This is the wall-side arm of a two-armed friction stay for a chest lid; 20,000 a year. Datum: the elbow axis and the arm's middle plane.

The wall rivet, 104 mm away, has a shoulder 6 mm across and 4.4 long. On the elbow, in order, sit a friction ring (30 x 20 x 2 mm, its upper face at 3.5 mm), the upper arm with a 14 mm bearing, a ramp ring, disc springs and a cap, whose underside is at 14.1 mm. An M6 screw clamps the stack with up to 1790 N; the cap must land on this arm after 0.5 mm of wear. The ramp ring slides but may not turn: its four keys, 3 mm wide, reach in to 5.4 mm radius, at 43, 103, 223 and 283 degrees from the arm's line.

At 160 degrees between the arms, a 5 mm wide nub on the upper arm comes anticlockwise over this arm's line, 18 to 23 mm out and from 3.5 mm up. It must stop there, with 460 N between the stay's ends.

One zinc die-casting can carry the bearing, the key guides and the stop, so I cast the arm and only drill the eye and drill and tap the M6 hole.

The hub is 36 mm across and 6 thick. A recess 1.5 mm deep takes the friction ring and leaves it 0.5 mm proud, which is the wear allowance. From it rises a spigot, 13.9 mm across at its foot, with four keyways 3.2 mm wide. It ends at 13.6 mm, so the cap lands on it after 0.5 mm.

Beside the hub a shoulder rises to 5.7 mm and meets the nub over 2.2 mm of height.

At the stop, 460 x cos 80 = 80 N bends the arm. At 78 mm from the eye that is 6.2 N·m on a bar 12.5 x 5.6 mm with round edges: 56 MPa in this plane and less across it, modest for zinc. From there the bar flares to 17 mm into the hub. The eye is 4 mm thick with a 6.2 mm hole, free on the rivet.

CAD program (FreeCAD, mm):

```python
"""Lower arm."""

import FreeCAD as App
import Part
from FreeCAD import Vector
from math import acos, asin, atan2, cos, degrees, radians, sin, tan

BOARD = 15
LID_MOST = 90  # on the stay's stop
DRAFT = 2
OUTER_LINK = (Vector(14.5, 3), Vector(-1.5, 9.5), Vector(-5.5, 5.5))  # arm pin, knee, cup pin
INNER_LINK = (Vector(12, -6.5), Vector(-1.5, 3), Vector(-7.5, 2))
LID_HEEL = Vector(-BOARD, 0)
ARM_L, BAR_W, BAR_T, NECK_W, EYE_D, EYE_T = 104, 12.5, 5.6, 8, 13, 4
ROOT_W, ROOT_L = 17, 26  # the bar flares into the hub
HUB_D = 36
HUB_T = 6
ARM_OFFSET = 9
STOP_L, STOP_W = 5, 5  # opening stop: a nub on the upper arm's drum meets a shoulder on the lower arm
RING_D = 30
RING_T = 2
RAMP_T = 3
RAMP_LEAD = 2.8
RAMP_CLEAR = 3  # degrees between the ramps' steps with the stay on its stop
SPIGOT_D, PLAY, HUB_PLAY, WEB_T = 14, 0.2, 0.3, 2
KEYS, KEY_W, KEY_R = (60, 120, 240, 300), 3, 5.4  # the ramp ring slides on the spigot, and fits it only in step with the ramps
WEAR = 0.5  # axial gaps in the hub, which the screw can take up
SPRING_FREE = 4.3
SPRING_PRELOAD = 0.1  # 190 N, slipping at 1.1 N m, with the lid open; 1790 N, 10 N m closing and 8.4 opening, with it shut
HUB_SCREW_D = 6
LUG_H = 10
LID_BRACKET_EDGE, WALL_PIVOT = 132, Vector(138, -26)
EYE_HOLE = 6.2


def turn(v, angle):
    """A vector turned about z."""
    a = radians(angle)
    return Vector(v.x * cos(a) - v.y * sin(a), v.x * sin(a) + v.y * cos(a))


def heading(start, end):
    return degrees(atan2(end.y - start.y, end.x - start.x))


def apex(p, q, from_p, from_q):
    """The joint of two bars that turn on p and q, left of the line from p to q."""
    span = (q - p).Length
    angle = degrees(acos((from_p**2 + span**2 - from_q**2) / (2 * from_p * span)))
    return p + turn(Vector(from_p, 0), heading(p, q) + angle)


def linkage(angle):
    """Outer and inner cup pin, the lid's heel, the stay's lid pivot and its elbow, at a lid angle."""
    (a, _, c), (b, _, d) = OUTER_LINK, INNER_LINK
    inner = apex(b, a - turn(c - d, angle), (d - b).Length, (c - a).Length)
    on_lid = (c, LID_HEEL, LID_HEEL + Vector(LID_BRACKET_EDGE, -LUG_H))
    outer, heel, pivot = (inner + turn(p - d, angle) for p in on_lid)
    return outer, inner, heel, pivot, apex(WALL_PIVOT, pivot, ARM_L, ARM_L)


def spread(angle):
    """The angle between the stay's arms."""
    return 2 * degrees(asin((linkage(angle)[3] - WALL_PIVOT).Length / (2 * ARM_L)))


def ramp_top(angle):
    """The height of the ramp ring's back over the lower arm's middle plane."""
    return RAMP_Z + RAMP_LEAD * (180 + NESTED - spread(angle)) / 360 + RAMP_T


NESTED = spread(LID_MOST) + RAMP_CLEAR  # the arms' angle at which the ramps lie fully in each other
DRUM_Z = HUB_T / 2 + WEAR
RING_Z, RAMP_Z = DRUM_Z - RING_T, DRUM_Z + WEB_T
CAP_Z = ramp_top(LID_MOST) + SPRING_FREE - SPRING_PRELOAD


def make_disc(x, d, below, above):
    """Round boss with draft both ways from z = 0."""
    slope = tan(radians(DRAFT))
    lower = Part.makeCone(d / 2 - below * slope, d / 2, below, Vector(x, 0, -below))
    upper = Part.makeCone(d / 2, d / 2 - above * slope, above, Vector(x, 0, 0))
    disc = lower.fuse(upper)
    rims = [e for e in disc.Edges if e.CenterOfMass.z > above - 0.01 or e.CenterOfMass.z < 0.01 - below]
    return disc.makeFillet(0.4, rims)


def slot_wire(x, w, t):
    """Slot across the bar, w wide and t thick."""
    y, r = (w - t) / 2, t / 2
    a, b, c, d = Vector(x, -y, r), Vector(x, y, r), Vector(x, y, -r), Vector(x, -y, -r)
    return Part.Wire([
        Part.makeLine(a, b),
        Part.Arc(b, Vector(x, y + r, 0), c).toShape(),
        Part.makeLine(c, d),
        Part.Arc(d, Vector(x, -y - r, 0), a).toShape(),
    ])


def flank_wire(x, w, t, side):
    """The round end of a slot, on the side of +y (1) or -y (-1)."""
    y, r = (w - t) / 2, t / 2
    top, bottom = Vector(x, side * y, r), Vector(x, side * y, -r)
    return Part.Wire([
        Part.Arc(top, Vector(x, side * (y + r), 0), bottom).toShape(),
        Part.makeLine(bottom, top),
    ])


def make_arm_blank(below, above):
    """Hub at the origin, eye along +x, parted on z = 0."""
    hub = make_disc(0, HUB_D, below, above)
    eye = make_disc(ARM_L, EYE_D, EYE_T / 2, EYE_T / 2)
    bar_end = ARM_L - EYE_D - 2
    sections = [
        slot_wire(x, w, t)
        for x, w, t in (
            (ROOT_L, BAR_W, BAR_T),
            (bar_end, BAR_W, BAR_T),
            (ARM_L - EYE_T, NECK_W, EYE_T - 1.4),
        )
    ]
    bar = Part.makeLoft(sections, True, True)

    # flared root: a flat plate between two round flanks
    root_x = HUB_D / 2 - 4
    root_y, bar_y = (ROOT_W - BAR_T) / 2, (BAR_W - BAR_T) / 2
    outline = Part.makePolygon([
        Vector(root_x, -root_y, -BAR_T / 2),
        Vector(ROOT_L, -bar_y, -BAR_T / 2),
        Vector(ROOT_L, bar_y, -BAR_T / 2),
        Vector(root_x, root_y, -BAR_T / 2),
        Vector(root_x, -root_y, -BAR_T / 2),
    ])
    plate = Part.Face(outline).extrude(Vector(0, 0, BAR_T))
    flanks = [
        Part.makeLoft(
            [flank_wire(root_x, ROOT_W, BAR_T, side), flank_wire(ROOT_L, BAR_W, BAR_T, side)], True, True
        )
        for side in (1, -1)
    ]
    return hub.multiFuse([plate, *flanks, bar, eye]).removeSplitter()


def rounded_rect(centre, length, width, r):
    """Horizontal rectangle with rounded corners."""
    x, y = length / 2 - r, width / 2 - r
    corners = ((x, y), (-x, y), (-x, -y), (x, -y))
    arcs = [
        Part.makeCircle(r, centre + Vector(cx, cy, 0), Vector(0, 0, 1), 90 * i, 90 * i + 90)
        for i, (cx, cy) in enumerate(corners)
    ]
    edges = []
    for arc, following in zip(arcs, arcs[1:] + arcs[:1]):
        edges += [arc, Part.makeLine(arc.Vertexes[-1].Point, following.Vertexes[0].Point)]
    return Part.Wire(edges)


def key_wire(width, start, z, grow=0):
    return rounded_rect(
        Vector(start + SPIGOT_D / 8, 0, z), SPIGOT_D / 4 + 2 * grow, width + 2 * grow, 0.4 + grow
    )


arm = make_arm_blank(HUB_T / 2, HUB_T / 2)

# stop shoulder
stop_x = HUB_D / 2 + HUB_PLAY
stop_y = STOP_W / 2 - ARM_OFFSET * tan(radians(DRAFT))
stop_h = ARM_OFFSET - BAR_T / 2 - WEAR
inset = stop_h * tan(radians(DRAFT))
foot = Vector(stop_x + (STOP_L + 1) / 2, stop_y + (STOP_W - 1) / 2, 0)
shoulder = Part.makeLoft(
    [
        rounded_rect(foot, STOP_L + 1, STOP_W - 1, 0.6),
        rounded_rect(
            foot + Vector(0, 0, stop_h), STOP_L + 1 - 2 * inset, STOP_W - 1 - 2 * inset, 0.6 - inset
        ),
    ],
    True,
    True,
)
arm = arm.fuse(shoulder)

# seat of the friction ring
seat_r = RING_D / 2 + HUB_PLAY
seat = Part.makeCone(seat_r, seat_r + RING_T * tan(radians(DRAFT)), RING_T, Vector(0, 0, RING_Z))
arm = arm.cut(seat)

# spigot
spigot_r = (SPIGOT_D - PLAY / 2) / 2
spigot_h = CAP_Z - WEAR - RING_Z
spigot = Part.makeCone(spigot_r, spigot_r - spigot_h * tan(radians(0.8)), spigot_h, Vector(0, 0, RING_Z))
arm = arm.fuse(spigot)
roots = [e for e in arm.Edges if isinstance(e.Curve, Part.Circle) and abs(e.CenterOfMass.z - RING_Z) < 0.01]
arm = arm.makeFillet(0.3, roots)

# keyways, widening upwards
key_z = RAMP_Z - WEAR
keyway = Part.makeLoft(
    [
        key_wire(KEY_W + PLAY, KEY_R - PLAY, key_z),
        key_wire(KEY_W + PLAY, KEY_R - PLAY, key_z + CAP_Z, CAP_Z * tan(radians(0.8))),
    ],
    True,
    True,
)
for a in KEYS:
    arm = arm.cut(keyway.rotated(Vector(0, 0, 0), Vector(0, 0, 1), NESTED + a))

# screw hole and eye
for x, d in ((0, HUB_SCREW_D), (ARM_L, EYE_HOLE)):
    arm = arm.cut(Part.makeCylinder(d / 2, CAP_Z + HUB_T, Vector(x, 0, -HUB_T)))

result = arm.removeSplitter()
Part.show(result)
```
